- Temperature scale on the front of a thermostat knob, read against a fixed index outside the knob's edge.
- It lies in a round recess, Ø38.7 and 0.8 mm deep, and may not stand proud. Datum: the recess's centre.
- The knob turns clockwise through 270° from 0 to 60 °C, evenly.
- A user at arm's length should set it to within 3 K.
- It must stay legible after years of sun, rain and fingers.
- No load beyond touch.
- Quantity: 50,000 a year.

Print would wear under fingers, so the scale is engraved in aluminium. The disc is Ø38.5, which leaves 0.1 mm all round for fitting. With that play it must be glued, and if it were 0.8 mm thick, as deep as the recess, even a 0.05 mm film of glue would lift it 0.05 mm proud. So it is made from 0.6 mm sheet, which lies 0.15 mm below the recess's edge on such a film. A laser engraves the marks and then cuts out the disc, so scale and edge share one set-up.

Setting to 3 K needs a mark every 2 K: 31 marks over 270°, 9° apart, or 3 mm at the rim. They run anticlockwise from 0, because the knob turns clockwise toward hot.

Every 10 K has a Ø1.5 dot. The four ticks between dots are 0.4 mm wide and run to the edge, close to the index. The middle two are 4 mm long and the outer two 2.3 mm, so the eye finds the half-way point without counting. All marks are 0.3 mm deep, which leaves 0.3 mm of metal.

Dots and ticks alone would miss the 3 K: a user couldn't tell 0 from 60 °C, and a miscount by one dot would be 10 K out. So each dot has its figure, 0 to 60, engraved 3.5 mm high on the dot's inner side, within 15 mm of the centre, where it clears dots and ticks. The figures are as deep as the marks, in straight strokes as wide as the ticks. The index is to the right of the knob, so they read outward from the centre, and each stands upright when it is set.

The model, in FreeCAD:

```python
"""Dial."""

import FreeCAD as App
import Part
from FreeCAD import Vector

DIAL_D, DIAL_T, SWEEP, MARK = 38.5, 0.6, 270, 0.3  # the recess is 0.8 deep, which leaves room for glue
DOT_R, DOT_D, TICK_W, TICK_LENGTHS = 16.4, 1.5, 0.4, (2.3, 4, 4, 2.3)
STEP = SWEEP / 30  # one for every 2 K, a dot at each fifth
FIG_R, FIG_W, FIG_H, FIG_PITCH = 14.8, 2, 3.5, 2.8  # outer end of the figures; width, height and spacing of their digits

# digits 0 to 6 from seven straight bars, each with its centre and size
BAR_X, BAR_Y = (FIG_W - TICK_W) / 2, (FIG_H - TICK_W) / 2
BARS = {
    "a": (0, BAR_Y, FIG_W, TICK_W),
    "b": (BAR_X, BAR_Y / 2, TICK_W, BAR_Y + TICK_W),
    "c": (BAR_X, -BAR_Y / 2, TICK_W, BAR_Y + TICK_W),
    "d": (0, -BAR_Y, FIG_W, TICK_W),
    "e": (-BAR_X, -BAR_Y / 2, TICK_W, BAR_Y + TICK_W),
    "f": (-BAR_X, BAR_Y / 2, TICK_W, BAR_Y + TICK_W),
    "g": (0, 0, FIG_W, TICK_W),
}
DIGITS = ("abcdef", "bc", "abged", "abgcd", "fgbc", "afgcd", "afgedc")

O, Z = Vector(0, 0, 0), Vector(0, 0, 1)

dial = Part.makeCylinder(DIAL_D / 2, DIAL_T)
dot = Part.makeCylinder(DOT_D / 2, 2 * MARK, Vector(DOT_R, 0, DIAL_T - MARK))
marks = [dot.rotated(O, Z, 90 + 5 * STEP * i) for i in range(7)]

# ticks are centred on the rim, so that they run out through it
for k, length in enumerate(TICK_LENGTHS, 1):
    tick = Part.makeBox(2 * length, TICK_W, 2 * MARK, Vector(DIAL_D / 2 - length, -TICK_W / 2, DIAL_T - MARK))
    marks += [tick.rotated(O, Z, 90 + (k + 5 * i) * STEP) for i in range(6)]

# the figures read outward, so that each stands upright at the index
for k in range(7):
    bars = []
    for place, digit in enumerate(reversed(str(10 * k))):
        for x, y, w, h in [BARS[name] for name in DIGITS[int(digit)]]:
            x += FIG_R - FIG_W / 2 - place * FIG_PITCH
            bars.append(Part.makeBox(w, h, 2 * MARK, Vector(x - w / 2, y - h / 2, DIAL_T - MARK)))
    figure = bars[0].multiFuse(bars[1:]).removeSplitter()
    marks.append(figure.rotated(O, Z, 90 + 5 * STEP * k))

result = dial.cut(marks)
Part.show(result)
```
